At the back of a duct robot a small box holds a lamp and a reversing camera. This plate closes the box and carries the camera.

Origin at the middle of the box's open face, y up:
- the box is 78 wide and 80 high, with corner radius 10, and has M4 threads at x ±33, y ±24;
- its opening is 56 by 62;
- the lamp board shines through an opal disc, 30 across and 2 thick, centred at y 16, which should be held from inside;
- the camera is centred at y −15. It has an M14 × 1 body with a 16 mm flange outside and a 17 mm hexagon nut inside, and must be turned upright before it is locked.

Keep dust out. Leads and hands brush past the outside. 60 a year.

The disc sets the thickness. I sink it in a recess from behind, 30.2 across and 2 deep, and leave 2 mm of plate in front with a 27 mm opening. So a lip 1.5 mm wide holds the disc, which is glued against it and can't be pushed out from within. That makes 4 mm in all, which is also stiff enough to pull down on the box's rim with four screws.

The camera's hole is plain, 14.2 mm, not threaded. A thread would stop the camera at a chance angle; here it is turned upright and the nut locks it. Between the recess and the hole nearly 9 mm remain, so the nut has a flat seat.

The outline repeats the box, 78 by 80 with corners of 10, and a 1 mm chamfer on the outer edge is kind to leads and hands. I mill it from 6061, with the recess from the back in a second clamping, and anodise it.

CAD program (build123d, mm):

```python
"""Lamp plate."""

from build123d import *

LEAD = 0.4  # chamfer on the outer edge of the window's opening
CLEAR = {3: 3.4, 4: 4.5, 5: 5.5, 6: 6.6}  # ISO 273 clearance holes
BOX_W = 78
BOX_H = 80
BOX_R = 10
PLATE_T = 4
PLATE_EDGE = 1
BOX_BOLTS = [(a * 33, b * 24) for a in (1, -1) for b in (1, -1)]
WINDOW_UP, WINDOW_OPEN, WINDOW_D, WINDOW_T, WINDOW_PLAY = 16, 27, 30, 2, 0.2
LENS_DOWN = 15
LENS_HOLE = 14.2
Z = Vector(0, 0, 1)


def facing(way, points):
    """Places whose z axis looks along way."""
    return [Plane(origin=tuple(p), z_dir=way).location for p in points]


def on_top(z, spots):
    return facing(Z, [(x, y, z) for x, y in spots])


def from_below(z, spots):
    return facing(-Z, [(x, y, z) for x, y in spots])


def drilled(places, d, depth=None):
    with Locations(*places):
        Hole(d / 2, depth)


def seat(places, d, depth=None):
    """A hole with a chamfered edge."""
    with Locations(*places):
        CounterSinkHole(d / 2, d / 2 + LEAD, depth, 90)


with BuildPart() as plate:
    with BuildSketch():
        RectangleRounded(BOX_W, BOX_H, BOX_R)
    extrude(amount=PLATE_T)
    chamfer(plate.faces().sort_by(Axis.Z)[-1].edges(), PLATE_EDGE)
    drilled(on_top(PLATE_T, BOX_BOLTS), CLEAR[4])
    seat(on_top(PLATE_T, [(0, WINDOW_UP)]), WINDOW_OPEN)
    drilled(from_below(0, [(0, WINDOW_UP)]), WINDOW_D + WINDOW_PLAY, WINDOW_T)
    drilled(on_top(PLATE_T, [(0, -LENS_DOWN)]), LENS_HOLE)

result = plate.part
```
